A moulded connector stands up through a window in a battery unit's metal roof. Its flange is screwed against the underside of that roof, and water lying on top must not get in.

Sizes in mm from the connector's middle:
- flange 44 x 158, corner radius 6;
- window in the roof 29 x 123, corner radius 7.5, round a tower of 26 x 120;
- four screws at (±13, ±70), put in from above into blind holes in bosses under the flange, so each hole in the roof is a leak path of its own;
- stop collars of 7 diameter round the screws, which hold the gap at 1.0.

The seal should be squeezed by 25 to 40%. It must not show in the window or foul the tower. IP55, -5 to +45 °C. It has to stay in place on the flange while the connector is brought up from inside. Quantity: 250,000 a year.

Five leak paths need closing: the window and four screw holes. One flat gasket does it if foam surrounds every hole: the flange's own screw holes are blind, so water that follows a screw down gets no further.

I use closed-cell foam 1.5 mm thick. At the 1.0 mm gap it is squeezed by 33%, the middle of the allowed range. An adhesive back holds it on the flange during fitting.

The outside follows the flange, 44 x 158 mm. The opening is 33 x 127 mm, 2 mm back from the window's edge on every side, so the foam stays out of sight and off the tower. That leaves strips 5.5 mm wide along the sides. Holes of 8.2 mm clear the collars by 0.6 mm. The narrowest foam between a screw hole and the opening is 3.5 mm, and 4.9 mm remains towards the outside.

The shape is flat, so a steel-rule die cuts it in one stroke.

CAD program (OpenSCAD, mm):

```openscad
// Connector gasket.

$fn = 96;

SIDES = [-1, 1];
GASKET_T = 1.5;
TOWER_W = 26;
TOWER_L = 120;
TOWER_R = 6;
FLANGE_W = 44;
FLANGE_L = 158;
FLANGE_R = 6;
WINDOW_PLAY = 1.5;
FLANGE_SCREWS = [for (x = SIDES, y = SIDES) [x * 13, y * 70]];
SCREW_HOLE_D = 8.2;

module rounds(d, spots) {
    for (p = spots)
        translate(p)
            circle(d = d);
}

module pad(w, h, r) {
    offset(r = r)
        square([w - 2 * r, h - 2 * r], center = true);
}

module connector_window(margin = WINDOW_PLAY) {
    pad(TOWER_W + 2 * margin, TOWER_L + 2 * margin, TOWER_R + margin);
}

linear_extrude(height = GASKET_T)
    difference() {
        pad(FLANGE_W, FLANGE_L, FLANGE_R);
        connector_window(WINDOW_PLAY + 2);
        rounds(SCREW_HOLE_D, FLANGE_SCREWS);
    }
```
